- Carries a motor's rotor in its bearings and holds it against the propeller's pull.
- Datum: the propeller face. Depths run toward the mounting end.
- Rotor cap: 13 mm bore down to depth 15.1 mm, with a recess 14.7 mm wide and 2 mm deep at the face. The shaft goes in from the face and must sit without play.
- Propeller: 10 mm bore, to be centred over 4 mm above the face.
- Ball bearings, 12 mm bore: depths 15.1 to 27.1 mm and 50.1 to 56.1 mm. They are in place first, and the shaft slides through.
- Circlip 12 x 1: depth 57.6 to 58.6 mm, with some float for tolerances.
- End cap: its inner floor is at depth 60.3 mm and must not touch the shaft. Two M2.5 screws, 6.8 mm apart, pull it up with 800 N each.
- Thrust 210 N, 8,000 rpm.
- 1,000 a year.

Every diameter is set so that the shaft can go in from one end. The 11.99 mm journal slides through the bearings, and it also passes the cap's 13 mm bore without being scored. The 13.03 mm seat then presses in, and a 14.5 mm head stops it and takes the thrust. The head ends 0.2 mm below the propeller face, so the propeller can't rest on it. Above it stands a 9.97 mm pilot.

The steel is 420 stainless, turned, tapped, hardened and ground. Reliefs 1 mm wide under both shoulders let the grinding wheel run out.

The shaft ends 0.6 mm short of the end cap's floor, so the screws clamp the bearings and not the shaft. M2.5 holes leave 1.3 mm of wall in the journal and 1.1 mm at the groove. The circlip groove is 11.5 mm in diameter and 1.7 mm wide, which gives the 1 mm clip 0.7 mm of float.

The part in CadQuery (millimetres):

```python
"""Shaft. z = 0 is its end inside the end cap, and z runs toward the propeller, whose face lies at z = 59.7.

A size named ..._AT is measured from the motor's mounting face toward the propeller.
"""

import cadquery as cq

MOTOR_L = 67.1  # mounting face to the tip of the shaft
LEAD_IN = 0.5
EDGE = 0.3
PITCH = {2: 0.4, 2.5: 0.45, 3: 0.5, 5: 0.8, 10: 1.5}  # ISO metric coarse threads
TUBE_END_AT = 48
BEARING_BORE = 12
STACK_AT = 26
MAGNET_L = 20
FINGER_H = 3
NOSE_H = 0.5  # the boss bears on the top bearing's inner ring only
SHAFT_D = 13  # in the rotor cap, so that the journal passes through unscored
SHAFT_PRESS = 0.03
SHAFT_HEAD_D = 14.5
HEAD_SEAT_DEEP = 2
HEAD_PLAY = 0.2  # round the head, and under the propeller face
PILOT_D = 10  # fits a propeller's 10 mm bore
PILOT_PLAY = 0.03
PILOT_L = 4
RELIEF_W = 1
RELIEF_DEEP = 0.25
JOURNAL_PLAY = 0.01  # g6, so that the journal slides through the three inner rings
RETAINER_AT = 0.3
RETAINER_T = 4.2
RETAINER_CUP = 1.7
RETAINER_DRAW = 0.6  # the cup's floor stays clear of the shaft, so the screws (0.4 N m, 800 N each) clamp the inner rings
RETAINER_SCREW_M = 2.5
RETAINER_SCREW_PITCH = 6.8
SHAFT_TAP_DEEP = 7.5
CLIP_T = 1  # circlip 12 x 1 with low lugs
CLIP_GROOVE = 11.5  # DIN 471
CLIP_FLOAT = (0.2, 0.5)  # in its groove, outward and inward: the circlip passes the clamp on at any length of the stack
JOURNAL_D = BEARING_BORE - JOURNAL_PLAY
SHAFT_END_AT = RETAINER_AT + RETAINER_T - RETAINER_CUP + RETAINER_DRAW
CLIP_AT = RETAINER_AT + RETAINER_T
PROP_FACE_AT = MOTOR_L - PILOT_L
CAP_AT = STACK_AT + MAGNET_L - FINGER_H
BOSS_H = TUBE_END_AT + NOSE_H - CAP_AT
SHAFT_L = MOTOR_L - SHAFT_END_AT
JOURNAL_L = CAP_AT + BOSS_H + RELIEF_W - SHAFT_END_AT
SHAFT_HEAD_Z = PROP_FACE_AT - HEAD_SEAT_DEEP - SHAFT_END_AT
PILOT_Z = PROP_FACE_AT - HEAD_PLAY - SHAFT_END_AT
CLIP_SLOT = CLIP_T + sum(CLIP_FLOAT)
CLIP_SLOT_Z = CLIP_AT - CLIP_FLOAT[0] - SHAFT_END_AT

RETAINER_HOLES = [(0, RETAINER_SCREW_PITCH / 2), (0, -RETAINER_SCREW_PITCH / 2)]


def drilled(thread, deep):
    """Depth of the hole under a blind thread."""
    return deep + 3 * PITCH[thread]


journal, seat, head, pilot = JOURNAL_D / 2, (SHAFT_D + SHAFT_PRESS) / 2, SHAFT_HEAD_D / 2, (PILOT_D - PILOT_PLAY) / 2
section = [
    (0, 0), (journal - EDGE, 0), (journal, EDGE),
    # circlip groove
    (journal, CLIP_SLOT_Z), (CLIP_GROOVE / 2, CLIP_SLOT_Z),
    (CLIP_GROOVE / 2, CLIP_SLOT_Z + CLIP_SLOT), (journal, CLIP_SLOT_Z + CLIP_SLOT),
    # reliefs for the grinding wheel
    (journal, JOURNAL_L - RELIEF_W), (journal - RELIEF_DEEP, JOURNAL_L - RELIEF_W), (journal - RELIEF_DEEP, JOURNAL_L),
    (seat - EDGE, JOURNAL_L), (seat, JOURNAL_L + EDGE),
    (seat, SHAFT_HEAD_Z - RELIEF_W), (seat - RELIEF_DEEP, SHAFT_HEAD_Z - RELIEF_W), (seat - RELIEF_DEEP, SHAFT_HEAD_Z),
    (head, SHAFT_HEAD_Z), (head, PILOT_Z - EDGE), (head - EDGE, PILOT_Z),
    (pilot, PILOT_Z), (pilot, SHAFT_L - LEAD_IN), (pilot - LEAD_IN, SHAFT_L), (0, SHAFT_L),
]
shaft = cq.Workplane("XZ").polyline(section).close().revolve(360, (0, 0, 0), (0, 1, 0))
holes = (
    cq.Workplane("XY")
    .pushPoints(RETAINER_HOLES)
    .circle(RETAINER_SCREW_M / 2)
    .extrude(drilled(RETAINER_SCREW_M, SHAFT_TAP_DEEP))
)

result = shaft.cut(holes)
```
